We need the filter panel for the upper outer face of a pool robot's debris basket. The basket frame will be moulded round the panel's edges, with the panel lying flat on the mould's core.

Measured from the middle of the face's lower edge, the frame leaves two openings, each 118 mm wide and 52 mm high, centred 63 mm to either side and 33 mm up. The flat face is 262 mm wide at its lower edge and 72 mm high. The panel may be 0.3 mm thick.

It must stop particles of 0.2 mm and let water through freely. When clogged it may see 9 kPa, about 55 N on each opening. It lives in chlorinated water and is hosed clean. Each robot has two baskets with one such panel each: 40,000 a year.

A woven polyester of 180 microns stops 0.2 mm particles and is thin enough, at 0.3 mm, to lie flush in the frame. Die cutting suits a flat panel with a plain outline.

One piece covers both openings, so only one panel has to be laid in the mould for this face. The openings together span 244 x 52 mm. The panel is 252 x 60 mm, which leaves 4 mm all round for the frame's plastic to grip, and the 8 mm bar between the openings holds it in the middle too. With 55 N on an opening 340 mm round, the edge carries 0.16 N/mm square to the panel. The fabric's own tension is greater: if it bulges 3 mm across the opening's 52 mm, which takes a stretch of just under 1%, it pulls on the long edges with 0.009 x 52² / (8 x 3) = 1 N/mm. Such a fabric bears over 10 N/mm, and the 4 mm grip is sheared with only 0.25 MPa.

The panel stays 5 mm inside the flat face at each end, clear of the corners where it would have to bend. Its own corners are rounded to 2 mm.

The model, in OpenSCAD:

```openscad
// Upper mesh.

$fn = 96;

MESH_T = 0.3;

UPPER_MESH = [252, 60];
UPPER_MESH_R = 2;
UPPER_MESH_AT = [0, 33];

// A rectangle about its centre, its corners rounded.
module oblong(size, r) {
    offset(r = r)
        square([size[0] - 2 * r, size[1] - 2 * r], center = true);
}

linear_extrude(height = MESH_T)
    translate(UPPER_MESH_AT)
        oblong(UPPER_MESH, UPPER_MESH_R);
```
